The heater needs its supply range, wattage and a hot-surface warning where an electrician can read them with the cabinet open. The place is the flat strip down the front of the black anodised body, 33.6 mm wide between the fins' root radii and about 90 mm long below the nearest screw seat. The surface runs at about 110 °C for years in damp air, and hotter if somebody covers the heater. It must not lift at the edges or get in the way of air rising between the fins. We use 2,000 a year.

I use self-adhesive polyester film, 0.1 mm thick: it takes print, ignores damp and lies flat enough not to disturb the air. It should stand 110 °C; film and adhesive on a covered heater are still to be tested.

At 30 x 50 mm it leaves 1.8 mm of flat on each side, so no edge climbs a root radius and starts to peel, and it fits the free length easily. The outline is a plain rectangle with 0.5 mm corners, which a simple steel-rule die cuts.

The part in OpenSCAD (millimetres):

```openscad
// Rating label.

$fn = 96;

LABEL_W = 30;
LABEL_L = 50;
LABEL_T = 0.1;
LABEL_R = 0.5;

module label() {
    linear_extrude(LABEL_T)
        offset(r = LABEL_R)
            square([LABEL_W - 2 * LABEL_R, LABEL_L - 2 * LABEL_R], center = true);
}

label();
```
